- Fixed body of a guided air cylinder. Datum: cylinder axis in the front face; x across, z up.
- Two 40 mm rods slide at x ±95, z 0. Each runs in two pressed bushes, 50 mm outside, 60 long, with 54 x 3 collars, centres 198 apart, outer ends 11 inside the end faces. Wipers and a 55 mm circlip close each end. Grease enters from above. Up to 4.2 kN per bush.
- Cylinder, 110 diameter, 278 long, held only at the front; slides in from behind, ports up.
- Front plate: four M12 on 144 x 76; 10 mm dowels at x ±95, z -62.
- Stops, M27 x 1.5, both ends at x ±107, z 47: 7.85 kN, up to 99 long, some keyed from their inner ends.
- Machine: M14 from above or M18 from below on 274 x 212; M14 in the sides on 246 x 70.
- About 13 kg at most; dusty; 300 a year.

A solid block 304 x 280 x 149 mm would weigh 34 kg, so I sand cast the body in A356 and machine the working faces. The trough, both guide ways and six pockets in the underside are cast in; the pockets save about 2 kg.

The trough is 118 mm wide at its shoulders and open at the top, so the ports stay reachable. It clears the barrel by about 3 mm a side and leaves a 16 mm floor.

Metal stands full height only in the 60 mm lugs at each end, where the stops and machine screws sit. Between the lugs the top drops to 36 mm above the rods, so the key passes over it, and 8 mm remains above the grease room. The longest stops end in shallow notches in this lower top. The grease room widens to 56 mm, so only the bush seats need honing. Each stop's hole is threaded through the lug's full 60 mm.

The part in FreeCAD (millimetres):

```python
"""Guide body."""

import math
import FreeCAD as App
import Part
from FreeCAD import Vector

GUIDE_X = 95
LEAD = 1  # lead-in of seats, spigots and shaft ends
EDGE = 0.5  # lead-in of small holes and thin rings
DRILL_POINT = 140
FINE = 1.5  # pitch of all fine threads
THREADS = {5: (0.8, 4.2), 12: (1.75, 10.2), 14: (2, 12), 16: (2, 14), 18: (2.5, 15.5), 20: (2.5, 17.5)}  # ISO coarse: pitch, tap drill
RUN_OUT = 3  # pitches drilled past a blind thread
FLANGE_SCREW, FLANGE_SCREW_PITCH = 12, (144, 76)
FLANGE_TAP = 27
DOWEL_D = 10
DOWEL_DRILL = 20
DOWEL_Z = -62
BODY_W, BODY_L, BODY_TOP, BODY_BOTTOM = 304, 280, 67, -82
LUG_L, LUG_BEVEL = 60, 26
WING_X, WING_TOP, WING_DRAFT, LEDGE = 133, 36, 2, -72
TROUGH_X = 59
TROUGH_FLOOR, TROUGH_R = -66, 25
DRAFT, CAST_R, WING_EDGE_R, LEDGE_R = 1, 3, 2, 4  # draft and radii of the casting
POCKET_W, POCKET_L, POCKET_STEP, POCKET_TOP, POCKET_R, POCKET_FLOOR_R = 52, 58, 67, -38, 10, 6  # cored from below
CHAMBER_D, CHAMBER_FROM, CHAMBER_CONE = 56, 74, 6  # grease room between the bushes
TOP_HOLE_PITCH, TOP_SINK_D = (274, 212), 23
TOP_HOLE_D, TOP_SINK, FOOT_THREAD, FOOT_TAP = 15.5, 17, 18, 32  # for M14 screws from above or M18 from below
SIDE_HOLE_PITCH, SIDE_THREAD = (246, 70), 14
SIDE_TAP = 21
NIPPLE_D = 5  # M5
BUSH_D = 50
WIPER_D, WIPER_DEPTH = 55, 14
RING_GROOVE_D = 58
RING_GROOVE_W = 2.15
RING_AT = 4.5
STOP_X, STOP_Z, STOP_D = 107, 47, 27  # M27 x 1.5
STOP_NOTCH, STOP_RUN_OUT = 10, 3  # the tap runs on into the wing
SIDES = (-1, 1)
UP, DOWN = Vector(0, 0, 1), Vector(0, 0, -1)


def slope(degrees):
    return math.tan(math.radians(degrees))


def point_of(d):
    """Height of a drill's point."""
    return d / 2 / slope(DRILL_POINT / 2)


def pair(x, y=0):
    return [(side * x, y) for side in SIDES]


def grid(x_pitch, y_pitch):
    return [(i * x_pitch / 2, j * y_pitch / 2) for i in SIDES for j in SIDES]


def polygon_face(points):
    return Part.Face(Part.makePolygon(points + points[:1]))


def turned(*points):
    """A round piece about Z, from the (diameter, z) corners of half its section."""
    section = polygon_face([Vector(d / 2, 0, z) for d, z in points])
    return section.revolve(Vector(0, 0, 0), UP, 360)


def placed(tool, points, out):
    """Copies of a tool at the points, with its z axis turned to out."""
    turn = App.Rotation(UP, out)
    return [tool.transformed(App.Placement(Vector(*p), turn).toMatrix()) for p in points]


def sunk(d, depth, lead=EDGE):
    """A flat-bottomed hole down from z = 0, with a lead-in."""
    return turned((0, 0), (d + 2 * lead, 0), (d, -lead), (d, -depth), (0, -depth))


def drilled(d, depth, lead=EDGE):
    """A blind hole down from z = 0 that ends in the drill's point."""
    return turned((0, 0), (d + 2 * lead, 0), (d, -lead), (d, -depth), (0, -depth - point_of(d)))


def tapped(d, depth):
    """A blind coarse thread down from z = 0, with its tap drill's run-out."""
    pitch, core = THREADS[d]
    floor = depth + RUN_OUT * pitch
    return turned((0, 0), (d + 2 * EDGE, 0), (d, -EDGE), (d, -depth), (core, -depth), (core, -floor), (0, -floor - point_of(core)))


OVERRUN = 12  # hollows run this far past the finished faces, through the casting's stock


def trough():
    shoulder = BODY_TOP - LUG_BEVEL
    right = [(TROUGH_X - (shoulder - TROUGH_FLOOR) * slope(DRAFT), TROUGH_FLOOR), (TROUGH_X, shoulder), (TROUGH_X + LUG_BEVEL + OVERRUN, BODY_TOP + OVERRUN)]
    outline = right + [(-x, z) for x, z in reversed(right)]
    section = polygon_face([Vector(x, -OVERRUN, z) for x, z in outline])
    hollow = section.extrude(Vector(0, BODY_L + 2 * OVERRUN, 0))
    floor_edges = [e for e in hollow.Edges if e.CenterOfMass.z < TROUGH_FLOOR + 0.01 and abs(e.CenterOfMass.x) > 1]
    return hollow.makeFillet(TROUGH_R, floor_edges)


def saddle():
    """The recess over and beside both wings, between the lugs."""
    foot = WING_X + (WING_TOP - LEDGE) * slope(WING_DRAFT)
    out, top = BODY_W / 2 + OVERRUN, BODY_TOP + OVERRUN
    right = [(WING_X, WING_TOP), (foot, LEDGE), (out, LEDGE), (out, top)]
    outline = right + [(-x, z) for x, z in reversed(right)]
    hollow = polygon_face([Vector(x, 0, z) for x, z in outline]).extrude(Vector(0, BODY_L, 0))
    for x, radius in ((WING_X, WING_EDGE_R), (foot, LEDGE_R)):
        hollow = hollow.makeFillet(radius, [e for e in hollow.Edges if abs(abs(e.CenterOfMass.x) - x) < 0.01])

    # the lugs' drafted inner faces
    low, high = LEDGE - OVERRUN, top + OVERRUN
    left = -out - OVERRUN
    between = polygon_face([
        Vector(left, LUG_L - low * slope(DRAFT), low),
        Vector(left, BODY_L - LUG_L + low * slope(DRAFT), low),
        Vector(left, BODY_L - LUG_L + high * slope(DRAFT), high),
        Vector(left, LUG_L - high * slope(DRAFT), high),
    ]).extrude(Vector(-2 * left, 0, 0))
    hollow = hollow.common(between).Solids[0]
    ends = [f for f in hollow.Faces if abs(f.normalAt(0, 0).y) > 0.9]
    return hollow.makeFillet(CAST_R, [e for f in ends for e in f.Edges if abs(e.CenterOfMass.x) < out - 0.01 and e.CenterOfMass.z < top - 0.01])


def rounded_rectangle(w, l, r, z):
    x, y = w / 2 - r, l / 2 - r
    centres = [(x, y), (-x, y), (-x, -y), (x, -y)]
    arcs = [Part.makeCircle(r, Vector(cx, cy, z), UP, 90 * i, 90 * i + 90) for i, (cx, cy) in enumerate(centres)]
    edges = []
    for i, arc in enumerate(arcs):
        following = arcs[(i + 1) % 4]
        edges += [arc, Part.makeLine(arc.valueAt(arc.LastParameter), following.valueAt(following.FirstParameter))]
    return Part.Wire(edges)


def pocket():
    bottom = BODY_BOTTOM - OVERRUN
    inset = (POCKET_TOP - bottom) * slope(WING_DRAFT)
    hollow = Part.makeLoft([
        rounded_rectangle(POCKET_W, POCKET_L, POCKET_R, bottom),
        rounded_rectangle(POCKET_W - 2 * inset, POCKET_L - 2 * inset, POCKET_R - inset, POCKET_TOP),
    ], True, True)
    return hollow.makeFillet(POCKET_FLOOR_R, [e for e in hollow.Edges if e.CenterOfMass.z > POCKET_TOP - 0.01])


POCKETS = [(side * GUIDE_X, BODY_L / 2 + k * POCKET_STEP, 0) for side in SIDES for k in (-1, 0, 1)]


def guide_core(d):
    """The cored way of a guide down from z = 0: d wide in the lugs, and the grease room between them."""
    cone = CHAMBER_CONE * (BUSH_D - d) / (CHAMBER_D - BUSH_D)
    front = [(d, 0), (d, -CHAMBER_FROM + cone), (CHAMBER_D, -CHAMBER_FROM - CHAMBER_CONE)]
    return turned((0, 0), *front, *[(w, -BODY_L - z) for w, z in reversed(front)], (0, -BODY_L))


body = Part.makeBox(BODY_W, BODY_L, BODY_TOP - BODY_BOTTOM, Vector(-BODY_W / 2, 0, BODY_BOTTOM))
body = body.cut(trough())
body = body.cut(saddle())
body = body.cut(placed(pocket(), POCKETS, UP))

FRONT, REAR = Vector(0, -1, 0), Vector(0, 1, 0)
body = body.cut(placed(guide_core(BUSH_D), [(x, 0, z) for x, z in pair(GUIDE_X)], FRONT))
body = body.cut(placed(tapped(FLANGE_SCREW, FLANGE_TAP), [(x, 0, z) for x, z in grid(*FLANGE_SCREW_PITCH)], FRONT))
body = body.cut(placed(drilled(DOWEL_D, DOWEL_DRILL), [(x, 0, z) for x, z in pair(GUIDE_X, DOWEL_Z)], FRONT))

wiper_seat = sunk(WIPER_D, WIPER_DEPTH, LEAD)
bush_lead = Part.makeCone(BUSH_D / 2, BUSH_D / 2 + EDGE, EDGE, Vector(0, 0, -WIPER_DEPTH - EDGE))
ring_groove = Part.makeCylinder(RING_GROOVE_D / 2, RING_GROOVE_W, Vector(0, 0, -RING_AT - RING_GROOVE_W))
stop_thread = sunk(STOP_D, LUG_L + STOP_NOTCH)
stop_core = Part.makeCylinder((STOP_D - FINE) / 2, LUG_L + STOP_NOTCH + STOP_RUN_OUT, Vector(0, 0, 0), DOWN)
for y, out in ((0, FRONT), (BODY_L, REAR)):
    guides = [(x, y, z) for x, z in pair(GUIDE_X)]
    for tool in (wiper_seat, bush_lead, ring_groove):
        body = body.cut(placed(tool, guides, out))
    stops = [(x, y, z) for x, z in pair(STOP_X, STOP_Z)]
    for tool in (stop_thread, stop_core):
        body = body.cut(placed(tool, stops, out))

top_holes = [(x, BODY_L / 2 + y, BODY_TOP) for x, y in grid(*TOP_HOLE_PITCH)]
body = body.cut(placed(sunk(TOP_SINK_D, TOP_SINK), top_holes, UP))
body = body.cut(placed(Part.makeCylinder(TOP_HOLE_D / 2, BODY_TOP - BODY_BOTTOM, Vector(0, 0, 0), DOWN), top_holes, UP))
foot_holes = [(x, BODY_L / 2 + y, BODY_BOTTOM) for x, y in grid(*TOP_HOLE_PITCH)]
body = body.cut(placed(sunk(FOOT_THREAD, FOOT_TAP), foot_holes, DOWN))

for side in SIDES:
    side_holes = [(side * BODY_W / 2, BODY_L / 2 + y, z) for y, z in grid(*SIDE_HOLE_PITCH)]
    body = body.cut(placed(tapped(SIDE_THREAD, SIDE_TAP), side_holes, Vector(side, 0, 0)))

body = body.cut(placed(sunk(NIPPLE_D, WING_TOP), [(side * GUIDE_X, BODY_L / 2, WING_TOP) for side in SIDES], UP))

result = body.removeSplitter()
Part.show(result)
```
